- Task: hold a whip aerial in line with the end of a drone's side arm. The aerial is a metal rod and must be insulated from the arm.
- Datum: the end face of the arm, a metal tube of 22 mm outside and 19 mm bore. Its upper wall has a 3.4 mm hole 8 mm in from the end.
- Aerial: tube, 8 mm outside and 6 mm bore, its tip 400 mm beyond the datum.
- A 2.8 mm lead comes along inside the arm and plugs into the aerial's inner end.
- A knock of 10 N at the tip should do no harm.
- The aerial must come out for transport.
- Sun, rain and vibration; 24 a year.

Insulation rules out metal. Acetal turns cleanly, takes up little water and holds an M3 thread well enough for two light screws, so the holder is turned from acetal rod. The rod must be a black, UV-stabilised grade, as natural white acetal chalks and turns brittle in the sun.

An 18.9 mm spigot goes 20 mm into the arm. A screw through the arm's hole enters a tapped hole 8 mm back from the shoulder and stops the holder from turning or sliding out.

Outside, a 26 mm collar runs for 24 mm and then tapers to 14 mm at the nose, 50 mm out. The aerial sits 40 mm deep in an 8.1 mm bore. A 10 N knock acts 350 mm beyond the nose and gives 3.5 N m, which the long seat spreads; the nose keeps almost 3 mm of wall round the rod.

A set screw 17 mm out grips the aerial and lets it go for transport. A 5 mm hole through the middle passes the lead and makes the step on which the aerial rests.

The part in FreeCAD (millimetres):

```python
"""Rod holder. The arm's end face is z = 0; z points outward along the arm, and y points up."""

import FreeCAD as App
import Part
from FreeCAD import Vector

TUBE = 22
CROSS_WALL = 1.5
GLUE_PLAY = 0.1
LEAD_IN = 0.5
ROD = 8
ROD_SEAT = 40
HOLDER_D, HOLDER_COLLAR, HOLDER_L, HOLDER_NOSE, HOLDER_SPIGOT, HOLDER_WAY = 26, 24, 50, 14, 20, 5
HOLDER_SCREW, HOLDER_SET = -8, 17


def spun(profile):
    """A turned body about z from its (radius, z) corners."""
    points = [Vector(x, 0, z) for x, z in profile]
    face = Part.Face(Part.makePolygon(points + points[:1]))
    return face.revolve(Vector(0, 0, 0), Vector(0, 0, 1), 360)


CROSS_PIN = TUBE - 2 * CROSS_WALL - GLUE_PLAY
HOLDER_BORE = ROD + GLUE_PLAY

r, floor = CROSS_PIN / 2, HOLDER_L - ROD_SEAT
holder = spun([(HOLDER_WAY / 2, -HOLDER_SPIGOT), (r - LEAD_IN, -HOLDER_SPIGOT), (r, LEAD_IN - HOLDER_SPIGOT), (r, 0), (HOLDER_D / 2, 0), (HOLDER_D / 2, HOLDER_COLLAR),
               (HOLDER_NOSE / 2, HOLDER_L), (HOLDER_BORE / 2, HOLDER_L), (HOLDER_BORE / 2, floor), (HOLDER_WAY / 2, floor)])
for z in (HOLDER_SCREW, HOLDER_SET):
    holder = holder.cut(Part.makeCylinder(1.5, HOLDER_D, Vector(0, 0, z), Vector(0, 1, 0)))

result = holder
Part.show(result)
```
